Design the part that holds a welding torch on a robot's holder arm. Rental users knock the torch and change it, yet the wire tip must return within 1 mm. Heights run down from the underside of the torch's collar.

- Torch: 2 kg; Ø50 shank, plain for 96 mm; Ø64 collar with a notch 4.03 wide and 5 deep, 29.5 from the axis, on the arm's side.
- Contact tip: 427 down, 38 off the shank's axis.
- Holder arm: 20 thick, with a flat end 42 from the shank's axis, from 0 to 50 down; holes for M6 screws at 19 and 39.
- Allow for a 100 N knock at the tip.
- Spatter and heat from the arc.
- 500 a year.

A knock tries to turn the torch in the clamp and the clamp on the arm. Friction alone would lose the tip's position, so both joints get a positive stop.

The clamp is milled and bored from a 6061 block, 50 mm high to use the whole arm face. The Ø50 bore has an 11 mm wall, slit on the side away from the arm. Two M5 screws close the 2 mm slit.

A Ø4 pin pressed into the top enters the collar's notch. A 100 N knock, 38 mm off axis, puts about 130 N on it. A new torch drops to the same angle.

At the back, two 3 mm high cheeks take the arm between them with 0.05 mm of play. Over 50 mm of height, that allows about 0.4 mm either way at the tip. Two M6 threads, 12 mm deep, take the arm's screws.

CAD program (build123d, mm):

```python
"""Torch clamp. Two cheeks take the holder's arm between them, and a pin clocks the torch.
The origin is on the shank's axis, 25 below the underside of the torch's collar; z runs up, and the arm is on the -x side."""

import functools
import math
from build123d import *

PITCH = {2: 0.4, 2.5: 0.45, 3: 0.5, 4: 0.7, 5: 0.8, 6: 1, 8: 1.25, 16: 2}
TAP_DRILL = {2: 1.6, 2.5: 2.05, 3: 2.5, 4: 3.3, 5: 4.2, 6: 5, 8: 6.8}
CLEAR = {2: 2.4, 2.5: 2.9, 3: 3.4, 4: 4.5, 5: 5.5, 6: 6.6, 8: 9, 16: 17.5}
DOWEL_PRESS = 0.02  # comes off the holes that hold a dowel
REAM_RUN = 1  # a blind hole goes so far past its pin
KEY_PIN = 4
HOLDER_W = 20
HOLDER_PLAY = 0.05
CLAMP_D, CLAMP_H, CLAMP_BACK, CLAMP_TAIL, CLAMP_SLIT, CLAMP_THREAD = 72, 50, -42, 28, 2, 10.6
CLAMP_SCREW_X, CLAMP_SCREW_SEAT, CLAMP_SCREWS, TAIL_SCREWS = 29.5, 11, (-9, 16), (-14, 6)
CLAMP_CHEEK = 3
CLAMP_PIN_X = -29.5
CLAMP_PIN_DEEP = 6
SHANK_D = 50


def polar(r, angle):
    return r * math.cos(math.radians(angle)), r * math.sin(math.radians(angle))


def half_section(points):
    """A sketch in the XZ plane through (radius, z), to revolve about Z."""
    with BuildSketch(Plane.XZ) as sketch:
        Polygon(*points, align=None)
    return sketch.sketch


def turned(points):
    with BuildPart() as part:
        revolve(half_section(points), Axis.Z)
    return part.part


def drill_depth(m, depth):
    return depth + 2 * PITCH[m]


@functools.cache
def tapped(m, depth):
    """A blind tapped hole, down from z = 0."""
    core, deep = TAP_DRILL[m] / 2, drill_depth(m, depth)
    return turned([(0, 0), (m / 2, 0), (m / 2, -depth), (core, -depth), (core, -deep), (0, -deep - 0.6 * core)])


def radial(r, angle, z):
    """A place on a round wall, its z pointing outward."""
    return Rot(0, 0, angle) * Pos(r, 0, z) * Rot(0, 90, 0)


CLAMP_PLACES = [Pos(CLAMP_SCREW_X, CLAMP_SCREW_SEAT, z) * Rot(-90, 0, 0) for z in CLAMP_SCREWS]


def clamp_outline():
    with BuildSketch() as outline:
        Circle(CLAMP_D / 2)
        side = polar(CLAMP_D / 2, 180 - 50)
        Polygon((CLAMP_BACK - CLAMP_CHEEK, -CLAMP_TAIL / 2), (side[0], -side[1]), side, (CLAMP_BACK - CLAMP_CHEEK, CLAMP_TAIL / 2), align=None)
    return outline.sketch


with BuildPart() as part:
    extrude(clamp_outline(), CLAMP_H / 2, both=True)
    Cylinder(SHANK_D / 2, CLAMP_H, mode=Mode.SUBTRACT)
    Box(CLAMP_D, CLAMP_SLIT, CLAMP_H, align=(Align.MIN, Align.CENTER, Align.CENTER), mode=Mode.SUBTRACT)
    with Locations((CLAMP_BACK, 0, 0)):
        Box(CLAMP_CHEEK, HOLDER_W + HOLDER_PLAY, CLAMP_H, align=(Align.MAX, Align.CENTER, Align.CENTER), mode=Mode.SUBTRACT)
    with Locations((CLAMP_PIN_X, 0, CLAMP_H / 2)):
        Hole((KEY_PIN - DOWEL_PRESS) / 2, CLAMP_PIN_DEEP + REAM_RUN)
    for place in CLAMP_PLACES:
        add(place * turned([(0, -CLAMP_SCREW_SEAT), (CLEAR[5] / 2, -CLAMP_SCREW_SEAT), (CLEAR[5] / 2, 0), (5, 0), (5, 25), (0, 25)]), mode=Mode.SUBTRACT)
        add(place * Pos(0, 0, -CLAMP_SCREW_SEAT) * tapped(5, CLAMP_THREAD), mode=Mode.SUBTRACT)
    with Locations([radial(-CLAMP_BACK, 180, z) for z in TAIL_SCREWS]):
        add(tapped(6, 12), mode=Mode.SUBTRACT)

result = part.part
```
